Steel or not is your decision, but this wheel sees 0.70 N m whenever the servo stalls. It is the third wheel of the gear train, and turns at up to 196 rpm in grease.

Datum: the wheel's axis, with z = 0 at its underside.
- Driver: a 10-tooth pinion, module 0.4, profile shift +0.4, hardened, 9.0 mm away. 35 teeth are needed.
- The wheel drives a hardened 11-tooth pinion on its own axis, module 0.5, shift +0.4. The pinion's upper end is turned down to 6.0 mm and is 2.5 mm long, from z 0 to 2.5. Only that end face may touch the bearing bush above.
- Below, another gear's top face passes at z -0.45.
- The output shaft, 6.8 mm across, stands 11.25 mm from the axis.

100,000 wheels a year.

At a pitch radius of 7.0 mm, 0.70 N m is 100 N on the teeth. With module 0.4 and a 2.2 mm face the root sees about 325 MPa. Brass would yield, so the wheel is 42CrMo4, bought as bar that is already hardened and tempered. No heat treatment follows that could distort the teeth. The flanks are softer than the driving pinion's and will wear first.

It is a plain disc, turned, broached, hobbed and blackened. A profile shift of -0.4 balances the pinion's +0.4 and keeps the 9.0 mm centres. The outside comes to 14.5 mm, which passes the output shaft with 0.6 mm to spare.

The broached hole copies the pinion's turned-down teeth, 0.03 mm tighter, from a 4.8 mm drilled core out to 5.97 mm. The press holds the pinion in place while its teeth carry the torque. At 2.2 mm thick the wheel leaves 0.3 mm of stub standing out to take the thrust.

CAD program (build123d, mm):

```python
"""Third wheel."""

import math
from build123d import *

BREAK = 0.1
SHIFT = 0.4  # of each pinion, in modules; its wheel has as much the other way
MESH_3 = (0.4, 10, 35, -SHIFT)
MESH_4 = (0.5, 11, 34, -SHIFT)
PRESSURE_ANGLE, ROOT_FILLET = 20, 0.2  # degrees, modules
BACKLASH = 0.03  # of each mesh, taken off the wheel; with the play of all bores the output has 0.9 degrees
WHEEL_3_T = 2.2
STUB_3 = (6.0, 4.8)
STUB_PRESS = 0.03  # the wheel's toothed hole is this much tighter than the stub


def tip_radius(module, teeth, shift):
    return module * (teeth / 2 + 1 + shift)


def wheel_radius(mesh):
    return tip_radius(mesh[0], mesh[2], mesh[3])


def tooth_gaps(module, teeth, shift, backlash=0.0):
    """The gaps between involute teeth, one tooth standing on +X."""
    pressure = math.radians(PRESSURE_ANGLE)
    base = module * teeth / 2 * math.cos(pressure)
    root = module * (teeth / 2 - 1.25 + shift)
    outside = tip_radius(module, teeth, shift) + 0.05 * module
    thickness = module * (math.pi / 2 + 2 * shift * math.tan(pressure)) - backlash

    def flank(r, side):
        roll = math.acos(min(base / r, 1))
        half_tooth = thickness / (module * teeth) + (math.tan(pressure) - pressure) - (math.tan(roll) - roll)
        a = side * (math.pi / teeth - half_tooth)
        return r * math.cos(a), r * math.sin(a)

    start = base if base - root > module / 4 else root  # below the base circle the flank is radial
    radii = [start + (outside - start) * f for f in (0, 0.1, 0.3, 0.6, 1)]
    with BuildSketch() as gap:
        with BuildLine():
            for side in (-1, 1):
                Spline(*[flank(r, side) for r in radii])
                if start > root:
                    Line(flank(root, side), flank(base, side))
            ThreePointArc(flank(root, -1), (root, 0), flank(root, 1))
            ThreePointArc(flank(outside, -1), (outside + 0.05 * module, 0), flank(outside, 1))
        make_face()
        fillet(gap.vertices().group_by(Axis.X)[0], ROOT_FILLET * module)
    with BuildSketch() as gaps:
        with PolarLocations(0, teeth, start_angle=180 / teeth):
            add(gap.sketch)
    return gaps.sketch


def toothed_hole(mesh, stub):
    """The broached hole of a wheel, which grips the turned-down teeth of its pinion."""
    with BuildSketch() as hole:
        Circle((stub[0] - STUB_PRESS) / 2)
        add(tooth_gaps(mesh[0], mesh[1], SHIFT, STUB_PRESS), mode=Mode.SUBTRACT)
        Circle(stub[1] / 2)
    return hole.sketch


def wheel_profile(mesh, thickness):
    """Half the section of a plain wheel's blank."""
    r = wheel_radius(mesh)
    return [(0, 0), (r - BREAK, 0), (r, BREAK), (r, thickness - BREAK), (r - BREAK, thickness), (0, thickness)]


profile = wheel_profile(MESH_3, WHEEL_3_T)
mesh = MESH_3
pinion_mesh = MESH_4
stub = STUB_3

height = max(z for _, z in profile)
with BuildPart() as part:
    with BuildSketch(Plane.XZ):
        Polygon(*profile, align=None)
    revolve(axis=Axis.Z)
    extrude(tooth_gaps(mesh[0], mesh[2], mesh[3], BACKLASH), amount=height, mode=Mode.SUBTRACT)
    extrude(toothed_hole(pinion_mesh, stub), amount=height, mode=Mode.SUBTRACT)

result = part.part
```
